Shuttlecocks are thrown by two upright wheels whose axes stand 172 mm apart, and this part is the running face that grips the cork. The 26 mm cork should be squeezed by about 4 mm as it passes. The face sits on an aluminium cup: rim 140 mm outside, 2.5 mm thick and 48 mm high, with a 3 mm floor at its lower edge. Through the rim run twelve pairs of 6 mm holes, 14 and 36 mm above that edge. The wheel turns at 6,000 rpm inside a guard with a 155 mm bore, so the face must neither lift nor grow into it. It must give under the cork without marking it. 1,600 a year.

A 22 mm gap on 172 mm centres makes the wheel 150 mm across, so the tread is 5 mm thick and clears the guard by 2.5 mm. TPU grips the cork, gives under it and wears well.

At 6,000 rpm the material carries 1,200 × 45² = 2.4 MPa of hoop stress. A loose soft band would stretch by several per cent and lift off. So it is moulded directly onto the blasted and primed rim and also keyed through it: the melt fills the 24 holes and joins twelve half-round ribs inside the cup, 8.5 mm across at the foot. If the bond fails somewhere, the ribs still hold it.

One turned cavity forms the whole running face, so no parting line crosses it. For release it tapers by 0.4 mm in radius over the height, which opens the gap between two wheels from 22 to 22.8 mm at the top. The gate lies at the lower edge, off the running face.

CAD program (CadQuery, mm):

```python
"""Wheel tread. Bonded to the primed rim and keyed through it; the wheel is then balanced to G6.3 by spot drilling the hub's floor."""

import math
import cadquery as cq

EDGE = 0.5
DRAFT = 1
WHEEL_D = 150
WHEEL_H = 48
TREAD = 5
RIM = 2.5
WHEEL_FLOOR = 3
TREAD_RIB, RIVET_D, RIVETS, RIVET_H = 8.5, 6, 12, (14, 36)  # the tread runs through holes in the rim into ribs inside it

RIM_D = WHEEL_D - 2 * TREAD
RIM_BORE = RIM_D - 2 * RIM


def turned(*profile):
    """A body of revolution about z, from (radius, z) corners."""
    return cq.Workplane("XZ").polyline(profile).close().revolve(360, (0, 0, 0), (0, 1, 0))


lean = WHEEL_H * math.tan(math.radians(DRAFT / 2))
tread = (
    turned((RIM_D / 2, 0), (WHEEL_D / 2, 0), (WHEEL_D / 2 - lean, WHEEL_H), (RIM_D / 2, WHEEL_H))
    .faces(">Z")
    .edges(cq.selectors.RadiusNthSelector(-1))
    .fillet(1)
)

# the space inside the rim, which bounds the ribs
inside = turned(
    (0, WHEEL_FLOOR),
    (RIM_BORE / 2 - 1, WHEEL_FLOOR),
    (RIM_BORE / 2, WHEEL_FLOOR + 1),
    (RIM_BORE / 2, WHEEL_H - EDGE),
    (RIM_BORE / 2 + EDGE, WHEEL_H),
    (0, WHEEL_H),
)

cone = cq.Solid.makeCone(
    TREAD_RIB / 2, TREAD_RIB / 2 - lean, WHEEL_H - WHEEL_FLOOR, cq.Vector(RIM_BORE / 2, 0, WHEEL_FLOOR)
)
rivets = (
    cq.Workplane("YZ", origin=(RIM_D / 2 + EDGE, 0, 0))
    .pushPoints([(0, h) for h in RIVET_H])
    .circle(RIVET_D / 2)
    .extrude(-(RIM + 2 * EDGE))
)
rib = cq.Workplane(obj=cone).intersect(inside).union(rivets)

for k in range(RIVETS):
    tread = tread.union(rib.rotate((0, 0, 0), (0, 0, 1), k * 360 / RIVETS))

result = tread
```
